Each track of a crawler machine runs round a long box frame with two upright steel plates as its sides. This part closes the box on top and guides the slider that tensions the track.

Distances run rearward from the front end of the plates' upper edges:
- The plates' inner faces are 102 mm apart.
- A cross beam closes the way at 1,061 mm.
- The slider, 100 mm wide, runs underneath. Its tail presses up with 19 kN, over its whole width, at 105 mm.
- A tensioning lug stands on top from 135 to 185 mm, with a foot 100 mm wide. It is pushed rearward with 38 kN, 48 mm above the part.
- Mud and stones.
- 120 are needed a year.

The slider's tail sets the thickness. The slider leaves no room for seams underneath, and seams on top alone don't clamp the strip's edges, so I count them as hinged. Spread across a 102 mm span, 19 kN then gives 19,000 × 102 / 8 = 242 N m. If 100 mm of the strip's length shares it, a 10 mm plate sees 145 MPa, and a 6 mm plate would see 404, which is over the yield point. I take 10 mm of S355, which leaves room for shocks.

The lug's foot comes within 1 mm of both side plates, so its push goes almost straight into the seams and hardly bends the strip.

The strip is 102 mm wide, to fit between the plates, and 1,056 mm long: it begins 5 mm behind their ends, which leaves a corner for the weld, and ends against the beam. It is a plain laser-cut rectangle without holes, so mud finds no way in from above.

CAD program (FreeCAD, mm):

```python
"""Frame top strip. y runs rearward, and the front end of the side plates' upper edges is at y = -795; z = 0 is the strip's underside."""

import FreeCAD as App
import Part
from FreeCAD import Vector

FRAME_U = 51
FRAME_MOUTH = -795
STRIP_T = 10
STRIP_IN = 5
BEAM = 100
BEAM_Y = (316, 584)

x0 = -FRAME_U
x1 = FRAME_U
y0 = FRAME_MOUTH + STRIP_IN
y1 = BEAM_Y[0] - BEAM / 2
thickness = STRIP_T

plate = Part.makeBox(x1 - x0, y1 - y0, thickness, Vector(x0, y0, 0))

result = plate
Part.show(result)
```
